At the tail of a quadcopter a radio antenna lies crosswise, and this part holds it there. Measured in mm from the craft's midpoint and the ground, with y rearward, two round posts of 3.5 mm stand at x = ±10.2, y = 37.8. The part may use them from the floor at z = 5.5 up to 12.5, where another holder begins. The floor reaches back no further than y = 40.6, so the space under the antenna is open. The antenna's axis is at y = 45.5, z = 7.6; its soft middle body is 23.8 mm long, 3 mm thick over the last 3.4 mm at each end and swelling between them from 3.4 mm to 4.4 mm at the centre, and its lead leaves upward and forward at the centre. The antenna must go in and out by hand, since it is often torn off in crashes. The yearly need is 1,000.

Nothing here carries much load, so the work is in the fits. Two sleeves slide over the posts. Their bore is 3.4 mm, 0.1 mm under the post, and a 0.8 mm slit lets them spring open; they hold without screws. Sintering scatters by about 0.2 mm, more than this grip, so some bores may come out at up to 3.6 mm and sit loose; such a part still can't slide off, as the floor and the holder above shut it in. A web 1.6 mm thick joins them.

The antenna sits in two loops, 3.2 mm wide, at x = ±10.3, so they grip both ends of its 23.8 mm body. Each loop has a 2.92 mm bore and a mouth 2.4 mm wide that opens downward. The same scatter may bring a bore to 3.12 mm, which leaves the antenna loose, but a mouth of at most 2.6 mm still keeps its 3 mm ends in, and its thicker middle can't slip through the loops. The nylon jaws are stiff and the antenna's body is soft, so it is the antenna that gives way as it snaps in. It can be changed with the holder still on its posts.

A notch 4 mm wide in the web's top edge lets the lead through. The loops' bores are wider than their mouths and would need slides in a mould; sintered PA12 gives them directly at this volume.

CAD program (OpenSCAD, mm):

```openscad
// T antenna holder. In the frame's coordinates: two eyes for the rear standoffs and two loops for the antenna.

$fn = 96;
eps = 0.01;

BASE_Z = 4;
PLATE_T = 1.5;
DECK_Z = BASE_Z + PLATE_T;
POST_AT = [10.2, 37.8];  // rear
POST_D = 3.5;
POST_GRIP = 0.1;
MAST_GRIP = 0.08;
DIPOLE_Y = 45.5;
DIPOLE_Z = 7.6;
LOOP_X = 10.3;
LOOP_W = 3.2;
DIPOLE_D = 3;
LOOP_D = 6.4;
LOOP_MOUTH = 2.4;
SLEEVE_D = 6.2;
SLEEVE_BORE = POST_D - POST_GRIP;
SLEEVE_SLIT = 0.8;
SPLIT_Z = 12.5;

x = POST_AT[0];
y = POST_AT[1];

// Each sleeve is slit toward the middle, so that it springs onto its standoff.
module sleeve_bores() {
    for (side = [1, -1])
        translate([side * x, y])
            rotate(-90 - side * 60) {
                circle(d = SLEEVE_BORE);
                translate([0, -SLEEVE_SLIT / 2])
                    square([SLEEVE_D / 2 + 1, SLEEVE_SLIT]);
            }
}

// Opening of a loop, around the antenna's axis.
module loop_mouth() {
    w = LOOP_MOUTH / 2;
    r = LOOP_D / 2;
    polygon([
        [-w, 0], [-w, -1.4], [-w - 0.6, -r], [-w - 0.6, -r - eps],
        [w + 0.6, -r - eps], [w + 0.6, -r], [w, -1.4], [w, 0]
    ]);
}

// Side view of a loop: y to the right, z up.
module loop_profile() {
    difference() {
        union() {
            translate([DIPOLE_Y, DIPOLE_Z])
                circle(d = LOOP_D);
            translate([y + 2, DECK_Z])
                square([DIPOLE_Y - y - 2, DIPOLE_Z + LOOP_D / 2 - DECK_Z]);
        }
        translate([DIPOLE_Y, DIPOLE_Z]) {
            circle(d = DIPOLE_D - MAST_GRIP);
            loop_mouth();  // stiff nylon jaws take the antenna from below
        }
    }
}

module holder() {
    difference() {
        union() {
            for (side = [1, -1])
                translate([side * x, y, DECK_Z])
                    cylinder(d = SLEEVE_D, h = SPLIT_Z - DECK_Z);
            translate([-x, y + 1.5 - 1.6 / 2, DECK_Z])
                cube([2 * x, 1.6, SPLIT_Z - DECK_Z]);
            for (side = [1, -1])
                translate([side * LOOP_X, 0, 0])
                    rotate([90, 0, 90])
                        linear_extrude(LOOP_W, center = true)
                            loop_profile();
        }
        linear_extrude(SPLIT_Z + eps)
            sleeve_bores();
        translate([0, y + 1.5, SPLIT_Z])
            cube([4, 3, 6], center = true);  // for the antenna's lead
    }
}

holder();
```
